The power switch of a toy quadcopter sits deep inside, and a child's finger needs something to push. This part brings the switch's motion out through the bottom cover.

Datum: the middle of the switch's lever in plan, and the cover's upper face as z = 0. The lever is 2 mm long in its direction of travel and 1.5 mm wide. It hangs from the switch's underside at z 4.4 down to z 0.4, and moves 2 mm. The cover is 0.8 mm thick and is fitted last, from below; its opening will be cut to suit your part. The battery's side is 3.7 mm away on one side and hangs to z -10.5; the tray's wall is 3.5 mm away on the other. Runners under the battery reach down to z -13, and the craft stands on skids at z -17. The finger should reach the part beside the battery, but a landing must not touch it. It should keep dust out at both ends of its travel. 200,000 a year.

Nothing needs to fasten this piece: it sits on the lever and the cover traps it. Acetal slides well on plastic without grease, so it is moulded in that.

A socket with 0.1 mm of play on each side takes the lever over nearly its whole length, with a lead-in for blind assembly. It ends 0.2 mm below the switch. A fin beside it stiffens the foot.

The foot is a flange, 4.7 x 12.4 x 0.8 mm, that runs on the cover. It is long enough to cover the opening at both ends of the 2 mm travel. But the socket runs right through it, and with a knob 2 mm wide all the way up and 0.2 mm of play between knob and opening, a slit of 0.2 x 2.2 mm would let dust into the socket. So the top 1 mm of the knob has a step, 2.6 mm long, that reaches 1.55 mm further toward the battery and closes the socket from below. The cover's designer is asked for an opening of 3.95 x 6.2 mm to suit: across, it runs from 1.25 mm on the battery's side of the lever's middle to 2.7 mm on the other, and along, it is centred on the travel. The flange still overlaps its long edges by 0.45 and 0.3 mm.

The knob, 2 x 3.6 mm, is set 1.5 mm further out than the lever, which leaves 4.2 mm between it and the battery. A child's fingertip, about 8 mm wide, does not go in there, so it pushes on the knob's end. The knob ends level with the battery's underside, where it can be reached but does not stand out: the runners lie 2.5 mm lower and the skids 6.5 mm, so they meet the floor first. Two grooves in its end give grip.

The model, in CadQuery:

```python
"""Switch slider. About the middle of the switch's lever in plan, which travels along y; the battery lies toward -x.
z counts from the floor under the craft: the cover's upper face, the brief's z = 0, is at 17 here."""

import math

import cadquery as cq

DRAFT = 1
FINE_DRAFT = 0.6
WALL = 0.8
PLAY = 0.1
LEAD_IN = 0.3
TRAY_Z = 17
BOARD_FACE = 24.9
SWITCH_H = 3.5
LEVER_L = 2
LEVER_W = 1.5
SLIDER_L, SLIDER_X, SLIDER_FIN_L = 12.4, (-1.7, 3), 8
KNOB_L, KNOB_W, KNOB_OUT, KNOB_Z = 3.6, 2, 1.5, 6.5
KNOB_GROOVE, KNOB_GROOVE_PITCH = 0.6, 1.3
KNOB_STEP_H = 1
PACK_GAP = 0.2


def section(width, length, radius):
    sketch = cq.Sketch().rect(width, length)
    return sketch.vertices().fillet(radius).reset() if radius else sketch


def block(width, length, z0, z1, draft=DRAFT, radius=0, at=(0, 0)):
    """A block of that size at z0 which narrows toward z1."""
    inset = abs(z1 - z0) * math.tan(math.radians(draft))
    start = section(width, length, radius)
    end = section(width - 2 * inset, length - 2 * inset, radius - inset if radius else 0)
    return (
        cq.Workplane("XY", origin=(at[0], at[1], z0))
        .placeSketch(start, end.moved(cq.Location((0, 0, z1 - z0))))
        .loft(ruled=True)
    )


top = BOARD_FACE - SWITCH_H - PACK_GAP
width, length = LEVER_W + 2 * PLAY, LEVER_L + 2 * PLAY
reach = width / 2 + PACK_GAP

slider = (
    block(SLIDER_X[1] - SLIDER_X[0], SLIDER_L, TRAY_Z, TRAY_Z + WALL, radius=WALL / 2, at=(sum(SLIDER_X) / 2, 0))
    .union(block(WALL + PLAY, SLIDER_FIN_L, TRAY_Z, top, FINE_DRAFT, at=((width + WALL + PLAY) / 2, 0)))
    .union(block(width + 2 * WALL - PLAY, length + 2 * WALL, TRAY_Z, top, FINE_DRAFT))
    # socket for the lever, with its lead-in
    .cut(block(width, length, TRAY_Z, top, -FINE_DRAFT))
    .cut(block(width + LEAD_IN, length + LEAD_IN, top, top - LEAD_IN, 30))
    # step at the top of the knob, which closes the socket from below
    .union(
        block(
            KNOB_OUT + reach,
            length + 2 * PACK_GAP,
            TRAY_Z,
            TRAY_Z - KNOB_STEP_H,
            FINE_DRAFT,
            at=((KNOB_OUT - reach) / 2, 0),
        )
    )
    # knob, grooved at its end
    .union(block(KNOB_W, KNOB_L, TRAY_Z, KNOB_Z, FINE_DRAFT, WALL / 2, at=(KNOB_OUT, 0)))
)
grooves = (
    cq.Workplane("YZ", origin=(0, 0, KNOB_Z))
    .rarray(KNOB_GROOVE_PITCH, 1, 2, 1)
    .circle(KNOB_GROOVE / 2)
    .extrude(KNOB_OUT + KNOB_W)
)

result = slider.cut(grooves)
```
